A quadcopter needs a cover that protects its video electronics and holds its camera at an angle set by hand, from level to 30 degrees up. With x forward from the centre and heights from the floor, the camera is 19 mm wide and 13 mm high, pivots at x 24.2, height 34 mm, and has M2 threads in both sides; the cover is fixed by 1.4 mm thread-forming screws, two into lugs whose outer faces lie at x 0, y ±22.3, height 23.7 mm, and one coming up from below through a support at x -21.6, y -2.7, height 31 mm. Underneath, a transmitter gives off up to 1.5 W and reaches 33.2 mm high, the 4.8 g camera pulls with 5 N in a crash, and 30,000 covers are needed a year.

The shell is injection moulded in polypropylene, which takes knocks and keeps the 0.9 mm wall light. Ribs along the top stiffen it, and fourteen windows let the transmitter's heat out.

The camera sits between two thickened cheeks, about 19 mm apart. An M2 screw passes through a 2.2 mm hole in each, and tightening it presses the cheek against the camera, so friction holds the angle. A small lug behind the pivot stops the camera at level.

The two side screws lie on one line and would let the shell rock. The third therefore enters a 3 mm boss under the tail, with a 1.1 mm pilot hole 3.4 mm deep.

The windows open straight up, in the direction of the mould. Only the holes in the sides need slides.

The part in CadQuery (millimetres):

```python
"""Canopy."""

import cadquery as cq
from math import copysign, hypot, radians, tan

ARM = 26.5  # motor axes from the centre, in x and y
M2_HOLE_D = 2.2
SEAT_HOLE_D = 1.5
PILOT_D = 1.1
CANOPY_WALL, HEM_Z = 0.9, 19
CANOPY = [
    (-36, 32.6, 4.2, 34.6, 4.5, 31.5, 4.7, 28, 5.0),
    (-26, 34.0, 4.7, 35.7, 5.0, 32.5, 5.2, 28.5, 5.5),
    (-20, 35.2, 5.8, 36.8, 6.2, 33.5, 6.6, 29, 7.0),
    (-14, 36.6, 7.5, 37.8, 8.2, 34.6, 9.9, 30.5, 10.7),
    (-8, 38.1, 9.1, 38.9, 10.0, 35.6, 14.6, 32.8, 16.6),
    (-3, 39.4, 9.8, 40.0, 10.9, 37.0, 19.2, 34.8, 24.0),
    (0, 40.2, 10.0, 40.7, 11.1, 37.8, 19.9, 35.8, 25.3),
    (3, 41.1, 10.0, 41.4, 11.1, 38.3, 18.6, 37.0, 24.3),
    (7, 42.3, 10.1, 42.2, 11.1, 38.6, 15.9, 36.2, 20.4),
    (12, 43.6, 10.3, 43.1, 10.9, 38.6, 12.9, 34.0, 15.2),
    (17, 44.4, 10.4, 43.7, 10.7, 38.6, 11.2, 33.0, 12.0),
    (23, 44.8, 10.4, 43.9, 10.6, 38.6, 10.7, 33.0, 11.0),
    (28, 44.4, 9.3, 43.2, 10.3, 38.6, 10.6, 33.0, 11.0),
    (32, 45.3, 9.2, 44.7, 10.3, 38.6, 10.8, 33.0, 11.2),
    (37, 45.9, 9.5, 45.5, 10.5, 38.6, 10.9, 33.0, 11.3),
]
BLENDS = (0.3, 0.26, 0.2)  # share of each facet that the round at rail, valley and shoulder takes
HEM = [(-37, 34.8), (-27, 32.2), (-20, 29.6), (-9, 29.4), (-6, 27.6), (-3.4, 22.4), (-1.5, 21.3), (1.5, 21.3), (4, 23.2), (7.5, 27), (12, 29.8), (18, 29.8), (27, 29), (38, 28.4)]  # lower edge, x and z
NOSE = [(34.3, 27), (34.2, 31), (33.4, 38), (32.7, 47)]  # front edge of the cheeks, x and z
BROW = [(30.5, 0), (31.3, 4), (34, 8.3)]  # front edge of the hood, x and y
TAIL = [(-25.7, 0), (-26.6, 2), (-30, 3), (-34.2, 3.7)]  # notch between the tail points
WINDOWS = [
    [[(-21.7, 3.8), (-15.5, 5.7), (-7.2, 7.4)], [(-7.2, 7.4), (-8.4, 5.2)], [(-8.4, 5.2), (-15.5, 4.2), (-21.7, 3.8)]],
    [[(-3.7, 8), (-0.5, 8.3), (2.7, 7.6)], [(2.7, 7.6), (-0.5, 6.1), (-2.5, 6.2)], [(-2.5, 6.2), (-3.7, 8)]],
    [[(2.4, 1.3), (6.6, 4.1), (10, 4.5), (13.9, 1.4)], [(13.9, 1.4), (2.4, 1.3)]],
    [[(13.8, 3.9), (18, 5.2), (22.5, 5.3), (26.4, 4.6)], [(26.4, 4.6), (27.2, 1.7)], [(27.2, 1.7), (18.5, 1.6), (13.8, 3.9)]],
    [[(13.8, 8.6), (17.9, 7.1), (21.5, 7.2), (26, 8.5)], [(26, 8.5), (21, 9.2), (17, 9.2), (13.8, 8.6)]],
    [[(-10.2, 10.6), (-6.5, 10.7), (-3, 11.4), (-0.8, 13.9)], [(-0.8, 13.9), (-3, 17.3)], [(-3, 17.3), (-10.2, 10.6)]],
    [[(3.2, 12.1), (9.4, 12.2)], [(9.4, 12.2), (7.4, 14.8), (4.4, 17.8)], [(4.4, 17.8), (3.5, 17.8)], [(3.5, 17.8), (3.3, 15.8), (2.4, 13.9)], [(2.4, 13.9), (3.2, 12.1)]],
]
WINDOW_R = 0.3
SPINE = [(-1.6, 0, 0.5, 0.05), (0, 0, 1.1, 0.8), (3, 0, 0.9, 0.7), (9, 0, 0.9, 0.75), (15, 0, 1, 0.85), (21, 0, 1.05, 0.95), (25.3, 0, 1.1, 1.1), (27.6, 0, 0.6, 0.05)]
RIB = [(-3, 3, 0.4, 0.05), (2, 4.2, 0.9, 0.4), (7, 5.6, 0.9, 0.45), (12, 6.2, 0.9, 0.45), (17, 6.25, 0.7, 0.45), (22, 6.4, 0.65, 0.45), (25.8, 6.6, 0.5, 0.05)]
CREASE = [(26.6, 4.5, 0.4, 0.05), (27.6, 5.7, 0.7, 0.35), (28.9, 6.9, 0.7, 0.35), (30.3, 7.9, 0.4, 0.05)]
SHOULDER_LIP = [(-11.6, 10.5, 0.4, 0.05), (-8.8, 12.7, 0.7, 0.3), (-5.8, 15.6, 0.8, 0.4), (-3, 18.2, 0.9, 0.45), (-0.3, 18.8, 0.9, 0.45), (1.7, 17.2, 0.8, 0.4), (1.3, 14.2, 0.4, 0.05)]
BROW_BEAD = [(30.2, 0, 1, 0.4), (30.9, 3.6, 1, 0.4), (32.1, 6.2, 0.8, 0.3), (32.5, 8.4, 0.5, 0.05)]
KNOBS, KNOB_SUNK = [(-0.4, 1.5), (25.4, 1.7)], 0.45  # at both ends of the spine: x and radius
SEAM_X, SEAM_Y, SEAM_W, SEAM_DEPTH = 28.9, 8.9, 0.3, 0.12  # down each cheek
PIVOT_X = 24.2
PIVOT_Z = 34
CAMERA_W = 19
CAMERA_H = 13
CHEEK_Y = 10.5
CHEEK_BOSS_D = 5.8
CHEEK_BOSS_Y = 11.1
CHEEK_FLAT_W = 4.2
STOP_BEHIND, STOP_L, STOP_W = 4, 1.2, 2.6  # the camera lies level against this lug
FOOT_Y, FOOT_Z, FOOT_PAD_D = 23.5, 23.7, 3.4
TAIL_X, TAIL_Y, TAIL_Z, TAIL_BOSS_D, TAIL_PILOT_L = -21.6, -2.7, 31, 3, 3.4  # a third screw, from below, keeps the canopy from rocking
BRACKET_W = 3.4
LUG_Y = 22.3


def canopy_row(x):
    """The canopy's row at any x, on curves that pass through the given rows and don't overshoot them."""
    k = min(max(sum(row[0] <= x for row in CANOPY) - 1, 0), len(CANOPY) - 2)
    rate = lambda i, j: (CANOPY[i + 1][j] - CANOPY[i][j]) / (CANOPY[i + 1][0] - CANOPY[i][0])

    def slope(i, j):
        p, q = rate(max(i - 1, 0), j), rate(min(i, len(CANOPY) - 2), j)
        return 2 * p * q / (p + q) if p * q > 0 else 0

    h = CANOPY[k + 1][0] - CANOPY[k][0]
    t = (x - CANOPY[k][0]) / h
    return [(1 + 2 * t) * (1 - t) ** 2 * CANOPY[k][j] + t * (1 - t) ** 2 * h * slope(k, j) + t * t * (3 - 2 * t) * CANOPY[k + 1][j] + t * t * (t - 1) * h * slope(k + 1, j) for j in range(1, 9)]


def canopy_corners(x, depth):
    """Crown, rail, valley, shoulder and hem of the left half at x, moved inward by depth."""
    def corners(at):
        crown, *v = canopy_row(at)
        return [cq.Vector(0, crown), cq.Vector(v[0], v[1]), cq.Vector(v[2], v[3]), cq.Vector(v[4], v[5]), cq.Vector(v[6], HEM_Z)]

    here, behind, ahead = corners(x), corners(x - 1), corners(x + 1)
    facets = []
    for k in range(4):
        way = (here[k + 1] - here[k]).normalized()
        out = cq.Vector(-way.y, way.x)
        rake = (ahead[k] + ahead[k + 1] - behind[k] - behind[k + 1]).dot(out) / 4
        facets.append((out, depth * hypot(1, rake)))
    moved = [here[0] - cq.Vector(0, facets[0][1] / facets[0][0].y)]
    for corner, (a, p), (b, q) in zip(here[1:], facets, facets[1:]):
        mitre = (a + b) * (1 / (1 + a.dot(b)))
        moved.append(corner - mitre * ((p + q) / 2))
    return moved + [here[4] - cq.Vector(facets[3][1] / facets[3][0].x, depth)]


def bspline(p):
    """A cubic B-spline with the poles p and evenly spaced knots, drawn through its points at the knots."""
    points = [
        p[0],
        (p[1] * 3 + p[2] * 7 + p[3] * 2) * (1 / 12),
        *((a + b * 4 + c) * (1 / 6) for a, b, c in zip(p[2:-4], p[3:-3], p[4:-2])),
        (p[-2] * 3 + p[-3] * 7 + p[-4] * 2) * (1 / 12),
        p[-1],
    ]
    tangents = [(p[1] - p[0]) * 3, (p[-1] - p[-2]) * 3]
    return cq.Edge.makeSpline(points, tangents=tangents, parameters=[float(k) for k in range(len(points))], scale=False)


def canopy_arch(x, depth):
    """The canopy's outline at x, from the right hem over the crown to the left hem."""
    corners = canopy_corners(x, depth)
    crown, rail, hem = corners[0], corners[1], corners[-1]
    half = [crown + (rail - crown) * 0.2]
    for before, corner, after, share in zip(corners, corners[1:], corners[2:], BLENDS):
        half += [corner + (before - corner) * share, corner, corner + (after - corner) * share]
    half += [hem]
    return bspline([cq.Vector(x, -p.x, p.y) for p in half[::-1]] + [cq.Vector(x, p.x, p.y) for p in half])


def canopy_section(x, depth):
    arch = canopy_arch(x, depth)
    return cq.Wire.assembleEdges([arch, cq.Edge.makeLine(arch.endPoint(), arch.startPoint())])


def canopy_body(depth):
    """The canopy as a full body, depth under its skin."""
    first, last = CANOPY[0][0] - depth, CANOPY[-1][0] + depth
    return cq.Solid.makeLoft([canopy_section(first + (last - first) * k / 36, depth) for k in range(37)])


def under_hem():
    """All below the canopy's lower edge."""
    edge = [(-60, HEM[0][1]), *HEM, (60, HEM[-1][1])]
    side = (
        cq.Sketch()
        .polygon([(-60, 0), (60, 0), *edge[::-1], (-60, 0)])
        .vertices(cq.selectors.BoxSelector((HEM[0][0] + 0.5, 1, -1), (HEM[-1][0] - 0.5, 60, 1)))
        .fillet(2.5)
    )
    return cq.Workplane("XZ", origin=(0, 50, 0)).placeSketch(side).extrude(100)


def before_nose():
    """All ahead of the cheeks' front edge."""
    return (
        cq.Workplane("XZ", origin=(0, ARM, 0))
        .spline(NOSE)
        .lineTo(2 * ARM, NOSE[-1][1])
        .lineTo(2 * ARM, NOSE[0][1])
        .close()
        .extrude(2 * ARM)
    )


def canopy_top(x, y):
    """The height of the canopy's skin."""
    arch = canopy_arch(x, 0)
    low, high = 0.0, 1.0
    for _ in range(32):  # y grows all along the arch
        middle = (low + high) / 2
        if arch.positionAt(middle).y < y:
            low = middle
        else:
            high = middle
    return arch.positionAt((low + high) / 2).z


def canopy_rib(rows):
    """A rounded rib that rides on the canopy's top."""
    path = [cq.Vector(*row[:2]) for row in rows]
    sections = []
    for k, (_, _, half, high) in enumerate(rows):
        way = path[min(k + 1, len(path) - 1)] - path[max(k - 1, 0)]
        across = cq.Vector(-way.y, way.x).normalized()
        points = []
        for out, rise in ((-half, -0.25), (0, high), (half, -0.25)):
            at = path[k] + across * out
            points.append(cq.Vector(at.x, at.y, canopy_top(at.x, at.y) + rise))
        crown = cq.Edge.makeSpline(points)
        sections.append(cq.Wire.assembleEdges([crown, cq.Edge.makeLine(points[-1], points[0])]))
    return cq.Solid.makeLoft(sections)


def canopy_seams():
    """A fine groove down each cheek, and the flat above each pivot."""
    inside = cq.Solid.extrudeLinear(canopy_section(SEAM_X, SEAM_DEPTH), [], cq.Vector(2, 0, 0)).translate(cq.Vector(-1, 0, 0))
    groove = (
        cq.Workplane("XY", origin=(SEAM_X, SEAM_Y, HEM_Z + 1))
        .box(SEAM_W, CHEEK_Y, 2 * HEM_Z, centered=False)
        .cut(inside)
    )
    flat = (
        cq.Workplane("YZ", origin=(PIVOT_X - CHEEK_FLAT_W / 2, 0, 0))
        .polyline([(CHEEK_Y + 0.05, PIVOT_Z), (CHEEK_BOSS_Y + 1, PIVOT_Z), (CHEEK_BOSS_Y + 1, PIVOT_Z + 12), (CHEEK_Y - 0.2, PIVOT_Z + 12)])
        .close()
        .extrude(CHEEK_FLAT_W)
    )
    return groove.union(flat).mirror("XZ", union=True)


def rounded_outline(edges, radius):
    """A closed flat outline of lines and curves, with an arc at each corner."""
    starts, ends, arcs = [0.0] * len(edges), [1.0] * len(edges), []
    for k, after in enumerate(edges):
        before = edges[k - 1]
        u, v = 1.0, 0.0  # where the arc touches both edges, as shares of their lengths
        for _ in range(20):
            d, e = before.tangentAt(u), after.tangentAt(v)
            turn = d.cross(e).z
            up = cq.Vector(0, 0, copysign(radius, turn))
            gap = before.positionAt(u) + up.cross(d) - after.positionAt(v) - up.cross(e)  # between the arc's centres as seen from each edge
            u -= gap.cross(e).z / turn / before.Length()
            v -= gap.cross(d).z / turn / after.Length()
        ends[k - 1], starts[k] = u, v
        arcs.append(cq.Edge.makeTangentArc(before.positionAt(u), before.tangentAt(u), after.positionAt(v)))
    outline = []
    for arc, edge, start, end in zip(arcs, edges, starts, ends):
        outline += [arc, edge.trim(edge.paramAt(start), edge.paramAt(end))]
    return cq.Wire.assembleEdges(outline)


def canopy_windows():
    windows = []
    for curves in WINDOWS:
        edges = []
        for curve in curves:
            points = [cq.Vector(*point) for point in curve]
            edges.append(cq.Edge.makeSpline(points) if len(points) > 2 else cq.Edge.makeLine(*points))
        windows.append(cq.Sketch().face(rounded_outline(edges, WINDOW_R)))
    return cq.Workplane("XY", origin=(0, 0, FOOT_Z)).placeSketch(*windows).extrude(ARM).mirror("XZ", union=True)


def side_plane(x, y, z):
    """A plane at the canopy's left or right side, facing outward."""
    return cq.Workplane(cq.Plane(origin=(x, y, z), xDir=(1, 0, 0), normal=(0, y, 0)))


def canopy_pads(core):
    """Inside: the camera's cheeks and stop, the seats for the bracket's lugs, and the tail boss."""
    cheek = (
        cq.Workplane("YZ", origin=(PIVOT_X - 2.4, 0, 0))
        .polyline([(CAMERA_W / 2 + 0.02, PIVOT_Z - 2.4), (CHEEK_BOSS_Y, PIVOT_Z - 2.4), (CHEEK_BOSS_Y, PIVOT_Z + 9), (CAMERA_W / 2 - 0.08, PIVOT_Z + 9)])
        .close()
        .extrude(4.8)
    )
    seat = (
        cq.Workplane("YZ", origin=(-BRACKET_W / 2 - 1.2, 0, 0))
        .polyline([(LUG_Y + 0.03, FOOT_Z - 3), (FOOT_Y + 1, FOOT_Z - 3), (FOOT_Y, FOOT_Z + 6), (LUG_Y - 0.07, FOOT_Z + 6)])
        .close()
        .extrude(BRACKET_W + 2.4)
    )
    spread = 2 * 5 * tan(radians(1.5))
    stop = (
        cq.Workplane("XY", origin=(PIVOT_X - STOP_BEHIND, 0, PIVOT_Z + CAMERA_H / 2))
        .rect(STOP_L, STOP_W)
        .workplane(offset=5)
        .rect(STOP_L + spread, STOP_W + spread)
        .loft(ruled=True)
    )
    tail_boss = cq.Solid.makeCone(TAIL_BOSS_D / 2, TAIL_BOSS_D / 2 + 0.1, 8, cq.Vector(TAIL_X, TAIL_Y, TAIL_Z))
    return cheek.union(seat).mirror("XZ", union=True).union(stop).union(tail_boss).intersect(core)


def make_canopy():
    skin, core, room = canopy_body(0), canopy_body(CANOPY_WALL * 0.7), canopy_body(CANOPY_WALL)
    sides = [canopy_rib(rows) for rows in (RIB, CREASE, SHOULDER_LIP)]
    ribs = [canopy_rib(SPINE), canopy_rib([(x, -y, *rest) for x, y, *rest in BROW_BEAD[:0:-1]] + BROW_BEAD), *sides, *(rib.mirror("XZ") for rib in sides)]

    canopy = cq.Workplane(obj=skin).cut(canopy_seams())
    canopy = canopy.newObject([canopy.val().fuse(*ribs)])
    for x, radius in KNOBS:
        canopy = canopy.union(cq.Workplane("XY", origin=(x, 0, canopy_top(x, 0) - KNOB_SUNK)).sphere(radius, angle1=0))
    canopy = canopy.cut(cq.Workplane(obj=room)).union(canopy_pads(core)).cut(under_hem()).cut(before_nose()).cut(canopy_windows())

    for points, beyond in ((BROW, 2 * ARM), (TAIL, -2 * ARM)):
        canopy = canopy.cut(
            cq.Workplane("XY", origin=(0, 0, FOOT_Z))
            .spline([(x, -y) for x, y in points[:0:-1]] + points)
            .lineTo(beyond, points[-1][1] + 2)
            .lineTo(beyond, -points[-1][1] - 2)
            .close()
            .extrude(ARM)
        )

    for side in (1, -1):
        boss = cq.Solid.makeCone(
            CHEEK_BOSS_D / 2,
            CHEEK_BOSS_D / 2 - 0.3,
            CHEEK_BOSS_Y - CHEEK_Y + 0.3,
            cq.Vector(PIVOT_X, side * (CHEEK_Y - 0.3), PIVOT_Z),
            cq.Vector(0, side, 0),
        )
        pivot = side_plane(PIVOT_X, side * CHEEK_Y, PIVOT_Z)
        canopy = (
            canopy.union(boss)
            .cut(pivot.circle(2).extrude(1))
            .cut(pivot.workplane(offset=-1.5).circle(M2_HOLE_D / 2).extrude(3))
        )
        foot = side_plane(0, side * (FOOT_Y - 0.8), FOOT_Z)
        canopy = (
            canopy.union(foot.circle(FOOT_PAD_D / 2).extrude(0.8))
            .cut(side_plane(0, side * (FOOT_Y - 2.3), FOOT_Z).circle(SEAT_HOLE_D / 2).extrude(3))
            .cut(side_plane(0, side * FOOT_Y, FOOT_Z).circle(FOOT_PAD_D / 2 - 0.2).extrude(1.5))
        )
    return canopy.cut(cq.Solid.makeCone(PILOT_D / 2 + 0.03, PILOT_D / 2 - 0.03, TAIL_PILOT_L, cq.Vector(TAIL_X, TAIL_Y, TAIL_Z)))


result = make_canopy()
```
